- Last sheet of a 36 mm pack that forms one tooth of a servo motor's stator. Twelve packs close to a ring, 54.08 outside and 32 in the bore; each spans 30°.
- Datum: ring axis and the tooth's centreline.
- The sheet below offers two round pegs, 1.21 across and 0.25 high, at radii 18.5 and 22.5.
- The next pack follows in the same die and must come away freely.
- A plastic insulator lies on the outer face: a bar 4.2 wide between radii 16.9 and 24.2, and a peg up to 1.38 across, 2 long, at radius 25.2.
- Neighbouring packs are pushed together sideways, then welded on the outside; the weld must not stand proud of the ring.
- Carries alternating flux, 250 Hz at 3,000 rpm.
- Needed: 240,000 a year.

Alternating flux at 250 Hz asks for thin electrical steel: M400-50A, 0.5 mm. At 240,000 a year it comes from a progressive die, which also presses the pack together.

This sheet ends the pack, so it has two plain 1.2 mm holes where the pegs below press in with 0.01 mm of interference. The pegs are 0.25 mm high and stay inside the sheet, and it has none of its own, so the next pack does not catch on it.

The tooth is 4.2 mm wide, like the bar that lies on it, and widens to 6.6 at the bore. That leaves slot mouths of 1.73 mm. A 1.4 mm hole takes the insulator's peg.

A tongue of 0.4 mm radius on one flank fits a groove on the next pack and lines up the joint. At both outer corners a groove 0.25 mm deep keeps the weld below the diameter. It costs some iron: the yoke is 1.7 mm deep at the joint instead of 2.

CAD program (CadQuery, mm):

```python
"""Stator end lamination."""

import math
import cadquery as cq

SLOTS = 12
STATOR_D = 54
STATOR_BORE = 32
STATOR_FIT = 0.08
LAMINATION_T = 0.5
DIMPLE_D = 1.2
TOOTH_W, TIP_W, TIP_X, TIP_EDGE_X, YOKE_X, SLOT_R = 4.2, 6.6, 16.9, 16.3, 24.2, 0.25
TOOTH_DIMPLES = [(18.5, 0), (22.5, 0)]
TONGUE_AT, TONGUE_R = 25.9, 0.4
SEAM_R, SEAM_DEPTH = 0.6, 0.25  # keeps the weld between two segments under the stator's diameter
PEG_X = 25.2
PEG_D = 1.4


def polar(radius, angle):
    return radius * math.cos(math.radians(angle)), radius * math.sin(math.radians(angle))


def stator_lamination():
    """One tooth with its piece of yoke, along x; a tongue on one side, a groove on the other."""
    half, outer, bore = 180 / SLOTS, (STATOR_D + STATOR_FIT) / 2, STATOR_BORE / 2
    tip = (math.sqrt(bore**2 - (TIP_W / 2) ** 2), TIP_W / 2)
    side = [tip, (TIP_EDGE_X, TIP_W / 2), (TIP_X, TOOTH_W / 2), (YOKE_X, TOOTH_W / 2), (YOKE_X, YOKE_X * math.tan(math.radians(half))), polar(outer, half)]
    other = [(x, -y) for x, y in side]
    slot_corners = cq.selectors.BoxSelector(
        (TIP_X - 0.1, -TOOTH_W / 2 - 0.1, -0.1),
        (YOKE_X + 0.1, TOOTH_W / 2 + 0.1, LAMINATION_T + 0.1),
    )
    return (
        cq.Workplane("XY")
        .polyline(side)
        .threePointArc((outer, 0), other[-1])
        .polyline(other[-2::-1], includeCurrent=True)
        .threePointArc((bore, 0), side[0])
        .close()
        .extrude(LAMINATION_T)
        .edges("|Z")
        .edges(slot_corners)
        .fillet(SLOT_R)
        .moveTo(*polar(TONGUE_AT, half))
        .circle(TONGUE_R)
        .extrude(LAMINATION_T)
        .moveTo(*polar(TONGUE_AT, -half))
        .circle(TONGUE_R)
        .cutBlind(LAMINATION_T)
        .pushPoints([polar(outer + SEAM_R - SEAM_DEPTH, a) for a in (-half, half)])
        .circle(SEAM_R)
        .cutBlind(LAMINATION_T)
        .moveTo(PEG_X, 0)
        .circle(PEG_D / 2)
        .cutBlind(LAMINATION_T)
    )


dimples = TOOTH_DIMPLES

result = stator_lamination().pushPoints(dimples).circle(DIMPLE_D / 2).cutBlind(LAMINATION_T)
```
